The left outer panel of an unmanned aircraft's wing hangs on a 36 mm carbon tube bonded into its root, and this part must pass the tube's bending, 370 N m at 3 g, into the panel's plywood web. Measured from the root plane and the leading edge, in mm, the tube's axis enters 158 aft and 32.5 above the flat underside, and sinks 2° relative to the panel as it runs about 258 outward; the 4 mm web is centred 135 aft at the root and drifts forward by 1.8°, with a 10 × 2 carbon cap on each edge. Ribs close the space at 6 and 262, the panel is about 56 thick at the root with 1 mm skins, and another rib begins 182 aft. Sixty are made a year.

The tube and the web diverge in two planes, so the piece between them has no constant section. That and the small number point to powder-printed PA12.

A sleeve of 40 mm outside and 36.3 mm bore surrounds the tube along the whole space between the ribs. The tube ends about 4 mm short of the outer rib, so it bears on 252 mm. Spread over that, the bending presses at most 6 × 370,000 / 252² = 35 N/mm, or about 1 MPa on the bore, which nylon bears easily.

A 3 mm bridge joins the sleeve to a 2 mm wall that is bonded flat on the web. Seven 3 mm diaphragms reach out to the caps and skins. They stand closer together near both ends, where the tube pries hardest. The block is printed standing on its root end, so that this prying runs along the layers and does not peel them apart.

The part in FreeCAD (millimetres):

```python
"""Left joiner block."""

import math

import FreeCAD as App
import Part
from FreeCAD import Vector

BOND = 0.05
SKIN_BOND = 0.15
SLIP = 0.3  # play of what is pushed into a laser-cut or printed hole and bonded there
SPAN, CHORD, WING_Z = 4700, 400, 570
CENTRE_HALF, PANEL_GAP, PANEL_LENGTH, TIP_CHORD, DIHEDRAL = 880, 1.6, 1378, 270, 2
WING_UPPER = ((9, 50), (50, 40), (62, 28), (165, 12), (450, None))  # tangent arcs: radius at CHORD, slope where each ends
WING_LOWER = ((5.5, 45), (20, 28), (45, 14), (115, None))
PANEL_WALL = 1.0
WING_EDGE = 1.6
RIB_T = 3
ROOT_RIB_T = 6
WEB_T = 4
SPAR_Y = 158
SPAR_Z = 602.5
JOINER_D = 36
SOCKET_WALL, DIAPHRAGMS_X, SOCKET_BACK = 2, (7.5, 40, 83, 150, 200, 232, 260.5), 182  # the block that holds a joiner to the web
PANEL_RIBS_X = (0, 80, 262, 470, 690, 910, 1125, 1340)
WEB_SHARE, SPAR_CAP = 0.3375, (10, 2)  # the main web's place in the chord, and the carbon strips on its edges
STRIP_L = 1343
INSIDE = PANEL_WALL + SKIN_BOND


def sind(angle):
    return math.sin(math.radians(angle))


def cosd(angle):
    return math.cos(math.radians(angle))


def tand(angle):
    return math.tan(math.radians(angle))


def facing(origin, z, x):
    """The place whose Z points along z."""
    return App.Placement(origin, App.Rotation(x, z.cross(x), z, "ZXY"))


def block(low, high):
    return Part.makeBox(*(b - a for a, b in zip(low, high)), Vector(*low))


def rear_slope(arcs, edge):
    """Of the straight line that runs on from a flank's last arc to the trailing edge."""
    y, z, slope = 0, 0, 90
    for radius, end in arcs:
        cy, cz = y + radius * sind(slope), z - radius * cosd(slope)
        if end is None:
            return math.degrees(math.acos(radius / math.hypot(CHORD - cy, edge - cz)) - math.atan2(CHORD - cy, edge - cz))
        y, z, slope = cy - radius * sind(end), cz + radius * cosd(end), end


def chord(x):
    return CHORD + (TIP_CHORD - CHORD) * x / PANEL_LENGTH


def circles(x, side):
    """Centre, radius and the two slopes of each arc of one flank; a straight line runs on from the last to the trailing edge.

    The first two arcs are the same all along the span, so that one moulding fits; the others shrink with the chord and keep their slopes, so that a flat sheet fits.
    """
    arcs = WING_UPPER if side > 0 else WING_LOWER
    slopes = (90, *(end for _, end in arcs[:-1]), rear_slope(arcs, WING_EDGE))
    rise = [radius * (cosd(end - slopes[-1]) - cosd(start - slopes[-1])) for (radius, _), start, end in zip(arcs, slopes, slopes[1:])]
    k = (sum(rise) * chord(x) / CHORD - sum(rise[:2])) / sum(rise[2:])
    y, z, out = 0, 0, []
    for (radius, _), start, end in zip(arcs, slopes, slopes[1:]):
        radius *= 1 if len(out) < 2 else k
        cy, cz = y + radius * sind(start), z - radius * cosd(start)
        out.append((cy, cz, radius, start, end))
        y, z = cy - radius * sind(end), cz + radius * cosd(end)
    return out


def height(x, y, side, inset=0):
    for cy, cz, radius, _, end in circles(x, side):
        if y <= cy - (radius - inset) * sind(end):
            return side * (cz + math.sqrt((radius - inset) ** 2 - (y - cy) ** 2))
    return side * (cz + (radius - inset) / cosd(end) + (y - cy) * tand(end))


def flank(x, side, inset=0):
    return [[Vector(x, cy - (r - inset) * sind(a), side * (cz + (r - inset) * cosd(a))) for a in (start, (start + end) / 2, end)]
            for cy, cz, r, start, end in circles(x, side)]


def thin_at(x, inset, thickness):
    """How far aft the room between the skins is still so thick."""
    near, far = (height(x, chord(x) - d, 1, inset) - height(x, chord(x) - d, -1, inset) for d in (0, 1))
    return chord(x) - (thickness - near) / (far - near)


def section(x, inset):
    """The room inside the aerofoil, as far back as it is 2 thick."""
    end = thin_at(x, inset, 2)
    upper, lower = flank(x, 1, inset), flank(x, -1, inset)
    edges = [Part.Arc(*points).toShape() for points in upper]
    edges += Part.makePolygon([
        upper[-1][-1],
        Vector(x, end, height(x, end, 1, inset)),
        Vector(x, end, height(x, end, -1, inset)),
        lower[-1][-1],
    ]).Edges
    edges += [Part.Arc(*points[::-1]).toShape() for points in lower[::-1]]
    return Part.Wire(edges)


def body(start, end, inset):
    return Part.makeLoft([section(x, inset) for x in (start, end)], True, True)


INCIDENCE = -rear_slope(WING_LOWER, WING_EDGE)
WING_NOSE_Z = WING_Z + WING_EDGE * cosd(INCIDENCE) + CHORD * sind(INCIDENCE)
PANEL_ROOT_X = CENTRE_HALF + PANEL_GAP
PANEL_AT = App.Placement(
    Vector(PANEL_ROOT_X, 0, WING_NOSE_Z),
    App.Rotation(Vector(0, 1, 0), -DIHEDRAL) * App.Rotation(Vector(1, 0, 0), -INCIDENCE),
)


def skin_slope(x, y, side):
    ahead, behind = (height(x, y + d, side) for d in (-1, 1))
    return math.degrees(math.atan2(behind - ahead, 2))


STRIP_ENDS = (ROOT_RIB_T + 0.1, ROOT_RIB_T + 0.1 + STRIP_L)


def web_y(x):
    return WEB_SHARE * chord(x)


def under_cap(x, side):
    """Height of the inner face of the upper (1) or lower (-1) spar cap."""
    return height(x, web_y(x), side, INSIDE + SPAR_CAP[1])


def cap_slope(side):
    return skin_slope(0, web_y(0), side)


WEB_SWEEP = math.degrees(math.atan2(web_y(PANEL_LENGTH) - web_y(0), PANEL_LENGTH))
WEB_AT = App.Placement(
    Vector(0, web_y(0), 0),
    App.Rotation(Vector(0, 0, 1), WEB_SWEEP) * App.Rotation(Vector(1, 0, 0), 90),
)


def cap_place(side):
    """The middle of a spar cap's inner face: X along the web, Z toward the skin."""
    start, end = (Vector(x, web_y(x), under_cap(x, side)) for x in STRIP_ENDS)
    along = end - start
    across = Vector(0, cosd(cap_slope(side)), sind(cap_slope(side)))
    return facing((start + end) * 0.5, along.cross(across) * side, along)


def make_left_joiner_block():
    """Holds the joiner along its whole length: a sleeve, bridged to a wall that is bonded on the web, with diaphragms out to the caps and skins."""
    start, end = ROOT_RIB_T + BOND, PANEL_RIBS_X[2] - BOND
    joiner = PANEL_AT.inverse() * facing(Vector(PANEL_ROOT_X, SPAR_Y, SPAR_Z), Vector(1, 0, 0), Vector(0, 0, 1))
    face = -WEB_T / 2 - BOND

    sleeve = Part.makeCylinder(JOINER_D / 2 + SOCKET_WALL, end + 5).transformed(joiner.toMatrix())
    bridge = block((-RIB_T / 2, 0, 0), (RIB_T / 2, JOINER_D, end + 5)).transformed(joiner.toMatrix())
    wall = block((0, -CHORD, face - SOCKET_WALL), (end + 5, CHORD, 0)).transformed(WEB_AT.toMatrix())
    diaphragms = [block((x - RIB_T / 2, 0, -CHORD), (x + RIB_T / 2, SOCKET_BACK, CHORD)) for x in DIAPHRAGMS_X]

    holder = sleeve.multiFuse([bridge, wall] + diaphragms).removeSplitter()
    holder = holder.common(body(start, end, INSIDE))
    holder = holder.cut(block((-CHORD, -CHORD, face), (CHORD, CHORD, CHORD)).transformed(WEB_AT.toMatrix()))
    for side in (1, -1):
        cap = block((-SPAN, -SPAR_CAP[0] / 2 - SLIP, -BOND), (SPAN, SPAR_CAP[0] / 2 + SLIP, 2 * SPAR_CAP[1]))
        holder = holder.cut(cap.transformed(cap_place(side).toMatrix()))
    bore = Part.makeCylinder((JOINER_D + SLIP) / 2, end + 15, Vector(0, 0, -5))
    holder = holder.cut(bore.transformed(joiner.toMatrix()))
    return holder.removeSplitter()


result = make_left_joiner_block()
Part.show(result)
```
